- Fixed friction face of a spring-applied holding brake in a small motor.
- Datum: the friction face; the disc is behind it.
- Disc: its rim rubs between diameters 20.6 and 25.
- A square hub turns through the middle and sweeps a diameter of 18.6.
- Three spacers, 3.6 across, stand on the friction face on a 29.2 circle, 120° apart. M2 screws with 4 mm heads come from the front and pass through them.
- Housing bore: 33.6.
- The nearest piece in front is 3.5 from the friction face.
- Springs press the disc on with 66 N; this face takes 0.26 N m, half of what the brake holds.
- It must be flat, since it also sets the brake's gap; dry, about 90 °C.
- 20,000 a year.

The job is a flat steel ring that stays flat, so I blank it from DC01 sheet and grind the friction face. Phosphating protects it in the dry housing.

At 33 across it clears the housing by 0.3 all round. The 19.6 bore passes the hub with 0.5 to spare and still ends 0.5 inside the disc's rim, so the whole rim rubs on steel.

It is 1.9 thick, which stays 1.6 clear of the nearest piece in front.

The three holes are 2.3 for M2. Only 0.75 of metal remains outside each, less than half the thickness, and punching would bulge it. They are drilled instead.

The plate's torque loads each screw with just 0.26 / (3 x 0.0146) = 6 N, so the clamped joint needs no dowel.

CAD program (CadQuery, mm):

```python
"""Brake plate: z runs to the rear, from its front at 0 to the friction face at PLATE_T."""

import math
import cadquery as cq

BRAKE_D = 33
BRAKE_PCD, BRAKE_ANGLES = 29.2, (30, 150, 270)
PLATE_T = 1.9
PLATE_BORE = 19.6
M2_HOLE = 2.3


def polar(r, angle):
    return r * math.cos(math.radians(angle)), r * math.sin(math.radians(angle))


def circle_of(pcd, angles):
    return [polar(pcd / 2, a) for a in angles]


plate = (
    cq.Workplane("XY")
    .circle(BRAKE_D / 2)
    .circle(PLATE_BORE / 2)
    .pushPoints(circle_of(BRAKE_PCD, BRAKE_ANGLES))
    .circle(M2_HOLE / 2)
    .extrude(PLATE_T)
)

result = plate
```
